Users of a microscope want to set how stiffly its focus knob turns. They do so by squeezing a wave washer, which brakes a gear, with this part.

- Distances run outward along the focus axis from the middle of the base.
- A fixed brass sleeve has an M16 x 0.75 thread from 53 to 60 mm. At 61.5 mm it steps up to 16.96 mm diameter.
- The wave washer, 17.2 x 24 mm, lies at 62 mm and pushes back with 90 N.
- The base's wall leans and reaches out to 55.5 mm near the bottom of the knob.
- The coarse knob, 66 mm across, begins at 63.2 mm.
- Fingers must turn the part without tools, with the knob in place. A correction is up to 100 degrees each way.
- Ethanol wipes, 5 to 40 °C; 2,000 a year.

Only 7.7 mm separates wall and knob, so the part is a flat disc on the sleeve's thread. I turn it from 6061 aluminium, with thread and pressing face cut true to each other, and anodise it against wear.

It is 68 mm across. That puts its edge 1 mm outside the knob, where fingers reach it. With a friction coefficient of 0.2, thread and washer resist with about 90 N x (8 + 10) mm x 0.2 = 324 N mm, which is about 10 N at the rim.

It is 5.5 mm thick, from 56.5 to 62 mm. That leaves 1 mm to the wall and 1.2 mm to the knob. A correction of 100 degrees moves it 0.75 x 100 / 360 = 0.21 mm, so it touches neither.

The outer end of the bore is opened to 17.2 mm for 1.5 mm. Without this, the ring would stop at the sleeve's step, 0.5 mm short of the washer. The washer still bears on its full width.

The model, in CadQuery:

```python
"""Torque ring."""

import cadquery as cq

RING_Y = 56.5
WAVE_Y = 62

result = (
    cq.Workplane("XY", origin=(0, 0, RING_Y))
    .circle(34)
    .extrude(WAVE_Y - RING_Y)
    .edges("%CIRCLE")
    .chamfer(0.5)
    .faces(">Z")
    .workplane()
    .cboreHole(2 * 8, 2 * 8.6, 1.5)
)
```
